To put AA cells in series, a toy's battery bay needs a link between the plus end of one cell and the minus end of the next; 400,000 links a year. The datum is the point midway between the two cells' axes, which are 14.7 mm apart. One cell offers a plus nub 5.1 mm across. At the other stands a coil spring, 5 mm outside and 4 inside, which is soldered to the link and presses with about 5 N. The link drops into a plastic slot 1.4 mm wide and 25.6 long. The bay's floor is 7.3 mm below the axes and 1.5 thick, with an opening of 1.05 × 2.9 mm under the datum; the door is 7.4 mm above. It carries 0.8 A at most and must not fall out when the cells are changed.

A flat piece at this volume is blanked from strip. I use 0.4 mm steel, nickel-plated so that it takes solder and stays clean where it touches the cell.

The plate is 25.2 × 14.4 mm, which fills the slot's length and the height between floor and door with little play, so it can't turn in the slot.

Two dimples, 7.35 mm each side of the middle, rise 1.2 mm. One meets the plus nub at a small spot, where the pressure is high. The other is 3.8 mm at its base and centres the spring's 4 mm bore for soldering. Both are alike, so the plate serves whichever way round the cells lie.

A 2.6 mm tag runs down through the floor and is bent over behind it once the plate is in, with a 0.4 mm inside radius. That holds the link without a screw or glue.

The model, in build123d:

```python
"""Bridge contact."""

from math import pi
from build123d import *

CUT = Mode.SUBTRACT
DRAFT = 1
PLAY = 0.1
SNUG = 0.05
CELL_PITCH = 14.7
CELL_Z = 22.1
BAY_WALL = 1.5
BAY_FLOOR = 14.8
BAY_BACK = BAY_FLOOR - BAY_WALL
CONTACT_T = 0.4
CONTACT_W = 10.5
CONTACT_H = 14.4
CONTACT_R = 1
DIMPLE_D = 1.4
DIMPLE_H = 1.2
TAG_W, TAG_L, TAG_HOLE_D, TAG_ROOT_R, TAG_BEND_R = 2.6, 3.2, 1, 0.2, 0.4
TAG_Y = BAY_BACK - CELL_Z - SNUG  # where the tag lies, bent over behind the bay's floor
TAG_BEND_L = (TAG_BEND_R + CONTACT_T / 2) * pi / 2
ALONG_Y = Rot(-90, 0, 0)
UP = (Align.CENTER, Align.CENTER, Align.MIN)


def rounded(w, h, r=0, at=(0, 0), turn=0):
    with BuildSketch() as outline:
        with Locations(at):
            if r:
                RectangleRounded(w, h, r, rotation=turn)
            else:
                Rectangle(w, h, rotation=turn)
    return outline.sketch


def drafted(outline, start, end, angle=DRAFT, edge=0, seam=0, mode=Mode.ADD, on=Location(), foot=0):
    """The outline drawn from height start to end, narrowing by the draft; its far edge rounded, its near one chamfered,
    or blended with the radius foot into the wall that it stands on."""
    prism = extrude(outline.face(), abs(end - start), dir=(0, 0, 1), mode=Mode.PRIVATE).solid()
    if angle:
        prism = prism.draft(prism.faces().sort_by(Axis.Z)[1:-1], Plane.XY, angle).solid()
    if edge:
        prism = prism.fillet(edge, prism.faces().sort_by(Axis.Z)[-1].edges())
    if seam:
        prism = prism.chamfer(seam, None, prism.faces().sort_by(Axis.Z)[0].edges())
    if foot:
        sunk = Solid.extrude(Face(outline.face().outer_wire().offset_2d(foot + SNUG)), (0, 0, -PLAY))
        prism = prism.fuse(sunk).solid()
        prism = prism.fillet(foot, holes_in(prism, 0))
    add(on * Pos(Z=start) * (prism if end > start else prism.mirror(Plane.XY)), mode=mode)


def cone(d_start, d_end, start, end, mode=Mode.ADD):
    (low, d_low), (high, d_high) = sorted([(start, d_start), (end, d_end)])
    with Locations((0, 0, low)):
        if d_low == d_high:
            Cylinder(d_low / 2, high - low, align=UP, mode=mode)
        else:
            Cone(d_low / 2, d_high / 2, high - low, align=UP, mode=mode)


def rod(d, start, end, mode=Mode.ADD):
    cone(d, d, start, end, mode)


def holes_in(piece, z):
    """The edges round all that stands on, or is sunk into, the piece's faces at height z."""
    level = piece.faces().filter_by(Plane.XY).filter_by_position(Axis.Z, z - 0.01, z + 0.01)
    return [e for face in level for wire in face.inner_wires() for e in wire.edges()]


def contact_width(cells):
    return CONTACT_W + (cells - 1) * CELL_PITCH


cells = 2
bent = True

knee = TAG_Y + TAG_BEND_R
with BuildPart() as plate:
    drafted(rounded(contact_width(cells), CONTACT_H, CONTACT_R), 0, CONTACT_T, 0)
    drafted(rounded(TAG_W, -knee, at=(0, knee / 2)), 0, CONTACT_T, 0)
    fillet([e for e in plate.edges().filter_by(Axis.Z) if (e.center() - Vector(0, -CONTACT_H / 2)).length < TAG_W / 2 + 0.1], TAG_ROOT_R)
    with GridLocations(CELL_PITCH, 0, cells, 1):
        cone(DIMPLE_D + 2 * DIMPLE_H, DIMPLE_D, CONTACT_T, CONTACT_T + DIMPLE_H)
        cone(DIMPLE_D + 2 * DIMPLE_H, DIMPLE_D, 0, DIMPLE_H, CUT)
    root = plate.faces().sort_by(Axis.Y)[0]
    if bent:
        revolve(root, Axis((0, knee, CONTACT_T + TAG_BEND_R), (-1, 0, 0)), 90)
    else:
        extrude(root, TAG_BEND_L)
    tip = Pos(0, TAG_Y - CONTACT_T, CONTACT_T + TAG_BEND_R) * ALONG_Y if bent else Pos(0, knee - TAG_BEND_L)
    drafted(rounded(TAG_W, TAG_L - TAG_W / 2, at=(0, TAG_W / 4 - TAG_L / 2)), 0, CONTACT_T, 0, on=tip)
    with Locations(tip * Pos(0, TAG_W / 2 - TAG_L)):
        rod(TAG_W, 0, CONTACT_T)
        if cells == 1:
            rod(TAG_HOLE_D, 0, CONTACT_T, CUT)

result = plate.part
```
